The rear half of a slot die hangs the whole die, 1.2 kg with ink, on a crossbar and must let it be levelled. Take the middle of the lip as datum, y across and z up. The crossbar's face runs from z 13 to 46. It has two 5 mm pins at y ±45, z 39, which stand out 10 mm, and M5 threads at y ±19, z 39. The front half is 124 wide and 33 high, with clearance for M4 screws at (±18, 28.5), (±56, 17) and (±56, 28.5), and 3.01 mm holes for dowels at (±47, 28.5). Ink at up to 5 bar presses the halves apart over a 100 mm slot, up to z 23. The lips must lie in one plane. Inks contain solvents and weak acids. 60 a year.

The ink decides for 316 stainless steel. The body is milled square, and the parting face is ground. The lip is ground last, in one pass with the front half's, while the two are pinned and screwed together; they then stay a pair.

The half is 13 mm thick and 124 wide. A 45° taper leaves a 1 mm lip. Pressure falls to nothing at the lip, so it parts the halves with about 700 N, or some 120 N on average for each of six M4 threads.

Its height of 52 mm puts 13 mm above the pins. Two M3 levelling threads run down there, and their screws rest on the pins. One pin sits in an upright slot, 5.1 mm wide, which places the die sideways; the other has a 7.5 mm hole and only carries. The clamping bolts are M5 in 6.6 mm holes, so they allow the levelling movement. The dowels are pressed into 3.00 mm holes.

CAD program (CadQuery, mm):

```python
"""Die back."""

import cadquery as cq

CLEAR = {2: 2.4, 3: 3.4, 4: 4.5, 5: 5.5, 6: 6.6, 8: 9.0}


def grid(us, vs):
    return [(u, v) for u in us for v in vs]


def pair(half, centre=0):
    return [centre - half, centre + half]


DIE_T = 13
DIE_W = 124
DIE_BACK_H = 52
DIE_LAND = 1
DIE_BOLT_Z = 39
DIE_BOLTS, HANGER_PINS = grid(pair(19), [DIE_BOLT_Z]), grid(pair(45), [DIE_BOLT_Z])
HANGER_D = 5
LEVEL_SCREWS = [(-DIE_T / 2, y) for y, _ in HANGER_PINS]
DIE_SCREWS = grid(pair(18), [28.5]) + grid(pair(56), [17, 28.5])
DIE_PINS = grid(pair(47), [28.5])


def die_half(side, height):
    taper = DIE_T - DIE_LAND
    return (
        cq.Workplane("XZ")
        .polyline([(0, 0), (side * DIE_LAND, 0), (side * DIE_T, taper), (side * DIE_T, height), (0, height)])
        .close()
        .extrude(DIE_W / 2, both=True)
    )


def make_die_back():
    return (
        die_half(-1, DIE_BACK_H)
        .copyWorkplane(cq.Workplane("YZ"))
        .pushPoints(DIE_SCREWS)
        .hole(4, DIE_T)
        .pushPoints(DIE_PINS)
        .hole(3, DIE_T)
        .pushPoints(DIE_BOLTS)
        .hole(CLEAR[6], DIE_T)
        .pushPoints(HANGER_PINS[:1])
        .slot2D(HANGER_D + 3, HANGER_D + 0.1, 90)
        .cutBlind(-DIE_T)  # this pin also places the die sideways
        .pushPoints(HANGER_PINS[1:])
        .hole(HANGER_D + 2.5, DIE_T)
        .copyWorkplane(cq.Workplane("XY", origin=(0, 0, DIE_BACK_H)))
        .pushPoints(LEVEL_SCREWS)
        .hole(3, DIE_BACK_H - DIE_BOLT_Z)
    )


result = make_die_back()
```
